- Job: lifts one corner of a camera quadcopter, turning anticlockwise seen from above.
- Datum: rotor axis, with z 0 at the underside of the hub.
- Drive: a round sleeve reaches z 7.5. It is 7.4 mm across at its top and has two flats, 6.0 mm apart there and 6.2 mm at z 0. A 4 mm shaft continues to a shoulder at z 10.
- A nut 15 mm across closes down to z 10.
- Neighbours: the next propeller, of equal size, turns 230 mm away; a guard rim runs round the outer side of this one at 121.7 mm radius; no part of the guard stands above z -1.
- Lift: 1.84 N in steady hover on no more than 27 mN m, and about 2.7 N at 5,100 rpm.
- Owners refit it after crashes and must see which way it turns.
- 100,000 a year, at the price of a cheap spare.

A large, slow propeller needs the least power for a given lift, so I use the room there is: 222 mm across leaves 8 mm to the neighbour's tips and about 11 mm to the guard.

Two blades with a 7% camber taper from a 27.5 mm chord a third of the way out to 13.5 mm at the tip. Their pitch falls from about 16 to 8 degrees, since the tip meets the air faster. Whether this gives 2.7 N must be tested.

Each blade then carries 1.35 N. At 18 mm radius that bends a section 22 mm wide and 2.4 mm thick with roughly 90 N mm, some 4 MPa for a rectangle and perhaps twice that for the real shape. ABS is strong enough, holds a thin blade's shape and suits a cheap moulded spare.

The hub is 15 mm across and 10 mm high, cored by a ring to keep its walls thin. Its socket fits the sleeve's flats with about 0.1 mm a side. A raised arrow on each blade root shows the direction.

The model, in CadQuery:

```python
"""Propeller CCW."""

import math
import cadquery as cq

DRAFT = 1.0
CORE_DRAFT = 0.6  # ribs, bosses and bores
SLEEVE_D, SLEEVE_FLATS, SOCKET_DEPTH = 7.4, 6, 7.5
STEM_D = 4
PROP_R = 111
HUB_D = 15
HUB_H = 10
BLADE = (
    (4, 5.2, 8.4, -5.2, 1.5, 2.8),
    (10, 6.8, 8.6, -8.6, 1.3, 2.7),
    (18, 9.6, 8.8, -12.5, 1.1, 2.4),
    (27, 12, 9.1, -14.3, 1.2, 2.2),
    (37, 12.5, 9.2, -14, 1.7, 2),
    (52, 11, 9.1, -12.3, 2.7, 1.8),
    (70, 9.4, 8.9, -10.2, 3.8, 1.6),
    (90, 7.9, 8.4, -8.4, 5, 1.4),
    (112, 6.5, 7.8, -6.9, 5.9, 1.2),
)
BLADE_EDGE, BLADE_CORNER = 0.9, 3
ARROW_R, ARROW_TURNS, ARROW_H = 15.5, (-20, 20), 0.4  # on each blade's root, the way it turns
ARROW_LINE, ARROW_HEAD = 1.1, (3.4, 3.4)  # width of the line; width and length of the head
BLADE_CAMBER = 0.07  # of the chord.


def graph(points, start=None, end=None):
    """A smooth curve y(x) through points, with these slopes at its ends."""
    (x0, y0), (x1, y1), (x2, y2), (x3, y3) = points[0], points[1], points[-2], points[-1]
    slopes = ((y1 - y0) / (x1 - x0) if start is None else start, (y3 - y2) / (x3 - x2) if end is None else end)
    spline = cq.Edge.makeSpline(
        [cq.Vector(*p) for p in points],
        tangents=[cq.Vector(1, s) for s in slopes],
        parameters=[p[0] for p in points],
        scale=False,
    )
    return lambda x: spline.positionAt(x, mode="parameter").y


def columns(rows):
    """One smooth curve for each column of a table, over its first column."""
    return [graph([(row[0], row[k]) for row in rows]) for k in range(1, len(rows[0]))]


def steps(start, end, count):
    return [start + (end - start) * k / count for k in range(count + 1)]


def polar(radius, degrees):
    return radius * math.cos(math.radians(degrees)), radius * math.sin(math.radians(degrees))


def lean(height, degrees=DRAFT):
    return abs(height) * math.tan(math.radians(degrees))


def peg(d, z0, z1, draft=CORE_DRAFT):
    """A round boss or core pin, d across at z0, that narrows toward z1."""
    cone = cq.Solid.makeCone(
        d / 2, d / 2 - lean(z1 - z0, draft), abs(z1 - z0), cq.Vector(0, 0, z0), cq.Vector(0, 0, z1 - z0),
    )
    return cq.Workplane(obj=cone)


def arrow(radius, tail, tip, z0, z1):
    """A curved arrow about z, from the angle of its tail to that of its tip."""
    wide, long = ARROW_HEAD
    neck = tip - math.copysign(math.degrees(long / radius), tip - tail)
    inner, outer = [[polar(radius + s * ARROW_LINE / 2, turn) for turn in steps(tail, neck, 2)] for s in (-1, 1)]
    return (
        cq.Workplane("XY", origin=(0, 0, z0))
        .moveTo(*inner[0])
        .threePointArc(inner[1], inner[2])
        .lineTo(*polar(radius - wide / 2, neck))
        .lineTo(*polar(radius, tip))
        .lineTo(*polar(radius + wide / 2, neck))
        .lineTo(*outer[2])
        .threePointArc(outer[1], outer[0])
        .close()
        .extrude(z1 - z0)
    )


def blade_body(hand, under=False):
    """One blade along +x. With under, the solid below its camber surface instead, a little wider than the blade."""
    lines = columns(BLADE)
    sections = []
    for r in steps(BLADE[0][0], BLADE[-1][0], 18):
        nose_y, nose_z, tail_y, tail_z, thick = (line(r) for line in lines)
        chord = nose_y - tail_y

        def point(f, face):
            swell = max(4 * f * (1 - f) * (1.25 - f / 2), 0)
            camber = nose_z + (tail_z - nose_z) * f + 4 * BLADE_CAMBER * chord * f * (1 - f)
            return cq.Vector(r, hand * (nose_y - chord * f), camber + face * (BLADE_EDGE + (thick - BLADE_EDGE) * swell) / 2)

        if under:
            top = [point(f, 0) for f in steps(-0.04, 1.04, 6)]
            bottom = [cq.Vector(r, p.y + s * hand * lean(p.z + 2, 5), -2) for p, s in ((top[-1], -1), (top[0], 1))]
        else:
            top, bottom = [point(f, 1) for f in steps(0, 1, 6)], [point(f, -1) for f in steps(1, 0, 6)]
        curves = [cq.Edge.makeSpline(points, parameters=list(range(len(points)))) for points in (top, bottom)]
        sections.append(
            cq.Wire.assembleEdges(
                [curves[0], cq.Edge.makeLine(top[-1], bottom[0]), curves[1], cq.Edge.makeLine(bottom[-1], top[0])]
            )
        )
    return cq.Workplane(obj=cq.Solid.makeLoft(sections))


def hub_hollow():
    """The ring that cores the hub, and the socket with two flats for the drive's sleeve."""
    sleeve = (
        cq.Workplane("XZ")
        .polyline([(0, -2), (SLEEVE_D / 2 + 1.15, -2), (SLEEVE_D / 2 + 1.35, HUB_H), (0, HUB_H)])
        .close()
        .revolve(360, (0, 0, 0), (0, 1, 0))
    )
    flats = (
        cq.Workplane("XY", origin=(0, 0, -1))
        .rect(HUB_D, SLEEVE_FLATS + 0.4)
        .extrude(SOCKET_DEPTH + 1, taper=CORE_DRAFT)
    )
    socket = peg(SLEEVE_D + 0.4, -1, SOCKET_DEPTH).intersect(flats)
    stem = cq.Workplane("XY").circle((STEM_D + 0.2) / 2).extrude(HUB_H)
    return peg(HUB_D - 2.7, -1, SOCKET_DEPTH, draft=DRAFT).cut(sleeve).union(socket).union(stem)


def blade_ramp(hand):
    """The space under one blade. The hub's wall leans the other way there, for draft."""
    return blade_body(hand, under=True).cut(peg(HUB_D - 2 * lean(HUB_H) - 0.1, HUB_H, -3, draft=DRAFT))


hand = 1

tip = BLADE[-1]
outline = (
    cq.Workplane("XY", origin=(PROP_R - 10, hand * (tip[1] + tip[3]) / 2, -5))
    .rect(20, tip[1] - tip[3] + 1.5)
    .extrude(20)
    .edges("|Z")
    .fillet(BLADE_CORNER + 1.5)
    .union(
        cq.Workplane("XY", origin=(0, 0, -5))
        .box(PROP_R - BLADE_CORNER - 0.5, 60, 20, centered=(False, True, False))
    )
)
mark = arrow(ARROW_R, *[hand * turn for turn in ARROW_TURNS], 0, HUB_H + 2).intersect(
    blade_body(hand).translate((0, 0, ARROW_H))
)
blade = blade_body(hand).intersect(outline).union(mark)
ramp = blade_ramp(hand)

prop = (
    peg(HUB_D, 0, HUB_H, draft=DRAFT)
    .cut(ramp)
    .cut(ramp.rotate((0, 0, 0), (0, 0, 1), 180))
    .union(blade)
    .union(blade.rotate((0, 0, 0), (0, 0, 1), 180))
    .cut(hub_hollow())
)

result = prop
```
